- First gear of a robot servo's reduction, on the motor's shaft; 1,500 are needed a year.
- Shaft: 1.5 mm, with a flat that leaves 1.35 mm across. The flat runs from a shoulder (datum, z 0) to the shaft's end at z 1.9.
- Mating wheel: 40 teeth, module 0.3, 20°, profile shift -0.4, 7.5 mm away. Its teeth lie from z 0.85 to 1.85. The ratio is 4:1.
- Room: a 4.8 mm bore round the shaft, closed at z 2.4.
- 24,600 rpm; 25 mN m at stall, in both directions.
- Greased, up to 70 °C, with no access after assembly.

A 4:1 ratio on 40 teeth means ten teeth of module 0.3. Unshifted, so few would be undercut by the hob, so the profile is shifted by +0.4, which also matches the wheel's -0.4 on 7.5 mm centres.

- The tips come to 3.84 mm, well inside the 4.8 mm room. The roots are at 2.49, which leaves 0.48 mm of steel round the bore.
- The bore copies the flatted shaft with 0.03 mm of room for retaining compound. The flat carries the torque and the compound only keeps the pinion on.
- At 1.9 mm long it fills the flat from shoulder to end and covers the wheel's whole face.
- The tooth load is 0.025 / 0.0015 = 17 N. The speed makes wear the concern, hence 420 stainless hardened to 54 HRC.

It is turned, broached, hobbed right through and then hardened.

CAD program (CadQuery, mm):

```python
"""Motor pinion."""

import math
import cadquery as cq


class Gear:
    def __init__(self, module, teeth, shift, thinned):
        self.module = module
        self.teeth = teeth
        self.shift = shift
        self.thinned = thinned  # its half of the mesh's backlash

    @property
    def pitch_d(self):
        return self.module * self.teeth

    @property
    def tip_d(self):
        return self.pitch_d + 2 * self.module * (1 + self.shift)

    @property
    def root_d(self):
        return self.pitch_d - 2 * self.module * (DEDENDUM - self.shift)


PRESSURE_ANGLE = 20
SHIFT = 0.4
CLOSE = 0.015
DEDENDUM, HOB_TIP_R = 1.25, 0.38  # in modules
MOTOR_PINION = Gear(0.3, 10, SHIFT, CLOSE)
MOTOR_PINION_Z = 28.3
MOTOR_Z = 25.8
MOTOR_SHAFT_D = 1.5
MOTOR_SHAFT_L = 4.4
MOTOR_FLAT = 1.35
BOND_GAP = 0.03


def polar(r, degrees):
    return r * math.cos(math.radians(degrees)), r * math.sin(math.radians(degrees))


def half_tooth(gear, r):
    """Half the angle that an involute tooth takes at radius r."""
    alpha = math.radians(PRESSURE_ANGLE)
    here = math.acos(min(1, gear.pitch_d / 2 * math.cos(alpha) / r))
    thickness = gear.module * (math.pi / 2 + 2 * gear.shift * math.tan(alpha)) - gear.thinned
    return math.degrees(thickness / gear.pitch_d + math.tan(alpha) - alpha - math.tan(here) + here)


def root_fillet(gear):
    """(radius, angle from the middle of the gap) along the fillet that the hob's rounded tip leaves, from the root up."""
    alpha, pitch_r, tip_r = math.radians(PRESSURE_ANGLE), gear.pitch_d / 2, HOB_TIP_R * gear.module
    sunk = pitch_r - gear.root_d / 2 - tip_r
    aside = gear.module * (math.pi / 4 - DEDENDUM * math.tan(alpha)) - tip_r * (1 - math.sin(alpha)) / math.cos(alpha) + gear.thinned / 2
    points = []
    for normal in map(math.radians, (90, 65, 45, 30, PRESSURE_ANGLE)):
        ray = sunk / math.sin(normal) + tip_r
        u, v = ray * math.cos(normal), pitch_r - ray * math.sin(normal)
        points.append((math.hypot(u, v), math.degrees(math.atan2(u, v) - (sunk / math.tan(normal) - aside) / pitch_r)))
    return points


def teeth_outline(gear):
    """Involute teeth, the first on +x."""
    tip, step = gear.tip_d / 2, 360 / gear.teeth
    blend = [(r, step / 2 - angle) for r, angle in root_fillet(gear)]
    (root, at_root), foot = blend[0], blend[-1][0]
    flank = [blend[-1], *[(r, half_tooth(gear, r)) for r in (foot + (tip - foot) * part for part in (0.15, 0.4, 0.7))], (tip, half_tooth(gear, tip))]
    outline = cq.Workplane("XY").moveTo(*polar(root, -at_root))
    for middle in (k * step for k in range(gear.teeth)):
        outline = (
            outline
            .spline([polar(r, middle - angle) for r, angle in blend[1:]], includeCurrent=True)
            .spline([polar(r, middle - angle) for r, angle in flank[1:]], includeCurrent=True)
            .threePointArc(polar(tip, middle), polar(tip, middle + flank[-1][1]))
            .spline([polar(r, middle + angle) for r, angle in flank[-2::-1]], includeCurrent=True)
            .spline([polar(r, middle + angle) for r, angle in blend[-2::-1]], includeCurrent=True)
            .threePointArc(polar(root, middle + step / 2), polar(root, middle + step - at_root))
        )
    return outline.close()


def flatted_shaft(length, play=0):
    """The motor's shaft end, with its flat toward +x."""
    beyond_flat = (
        cq.Workplane("XY", origin=(MOTOR_FLAT + (play - MOTOR_SHAFT_D) / 2, 0, 0))
        .box(MOTOR_SHAFT_D, MOTOR_SHAFT_D, length, centered=(False, True, False))
    )
    return cq.Workplane("XY").circle((MOTOR_SHAFT_D + play) / 2).extrude(length).cut(beyond_flat)


length = MOTOR_Z + MOTOR_SHAFT_L - MOTOR_PINION_Z
result = teeth_outline(MOTOR_PINION).extrude(length).cut(flatted_shaft(length, BOND_GAP))
```
